Yearly need: 40.

- Job: carries a liquid-filled ultrasonic wheel on the rail and lets it be tilted and changed.
- Datum: the middle of the wheel's axle.
- Wheel: 165 mm in diameter. Its axle's shoulders stand 52.7 mm to each side.
- Axle ends: 16 mm round with a flat on top, 7 mm above centre, usable from 52.7 to 66 mm out. The flats must set the wheel's angle.
- A cap under each end draws the axle up. It has two M4 screws, 24 mm apart along the rail.
- Tilt axis: along the rail, 100 mm above the datum. An M8 screw clamps the fork against a flat face that stands 16 mm along the rail from the axle's centre line.
- Above, a 30 mm wide stop face lies 14.8 mm over the tilt axis. It must be met at 10° of tilt.
- Load: 53 N running, and up to 2 kN when a dropped wheel is caught.

The transducers' aim depends on the axle's flats, so both feet of the fork have to lie in one plane. Milling it from one block of 6061 does that without a joint.

It is an upside-down U, 32 mm thick, with 12 mm legs 106 mm apart. That leaves the axle 0.3 mm of play at each shoulder. The feet rest on the flats 7 mm above centre, and each has two M4 threads for its cap.

The bridge is 24 mm high, from 88 to 112 mm. It clears the tyre by 5.5 mm, and its top meets the stop face at 10°. In a drop each leg pulls with 1 kN at 59 mm from the middle, which gives 59 N m. The M8 clamp thread crosses at mid-height, where bending stress is lowest, and the stress stays near 20 MPa.

Radii of 10 mm inside and 22 mm outside carry the load round the corners.

The model, in OpenSCAD:

```openscad
// Fork.

$fn = 96;

SIDES = [-1, 1];  // right leg, left leg
ENDS = [-1, 1];  // rear, front
PITCH = 0.7;  // M4
TAP_DRILL = 3.3;  // M4
eps = 0.01;

PROBE_Z = 135;
TILT_Z = 235;
FORK_T = 32;
FORK_IN = 53;
FORK_LEG = 12;
BRIDGE_H = 24;
CAP_SCREW_X = 12;
STUB_FLAT = 7;
FORK_OUT = FORK_IN + FORK_LEG;
BRIDGE_Y = TILT_Z - PROBE_Z;

// A blind tapped hole going up from the origin: the thread, then the deeper tap drill.
module tapped(d, depth) {
    translate([0, 0, -eps]) {
        cylinder(d = d, h = depth + eps);
        cylinder(d = TAP_DRILL, h = depth + 3 * PITCH + eps);
    }
}

// An upright block from bottom to top with its two upper corners rounded.
module arch(half_width, bottom, top, r) {
    hull() {
        translate([-half_width, bottom])
            square([2 * half_width, top - r - bottom]);
        for (s = SIDES)
            translate([s * (half_width - r), top - r])
                circle(r);
    }
}

module fork_side() {
    difference() {
        arch(FORK_OUT, STUB_FLAT, BRIDGE_Y + BRIDGE_H / 2, 22);
        arch(FORK_IN, STUB_FLAT - 1, BRIDGE_Y - BRIDGE_H / 2, 10);
    }
}

module fork() {
    difference() {
        rotate([90, 0, 90])
            linear_extrude(FORK_T, center = true)
                fork_side();

        // M8 through the bridge
        translate([0, 0, BRIDGE_Y])
            rotate([0, 90, 0])
                cylinder(d = 8, h = FORK_T + 2 * eps, center = true);

        // M4 cap screws in the feet of the legs
        for (s = SIDES, e = ENDS)
            translate([e * CAP_SCREW_X, s * (FORK_IN + FORK_LEG / 2), STUB_FLAT])
                tapped(4, 11);
    }
}

fork();
```
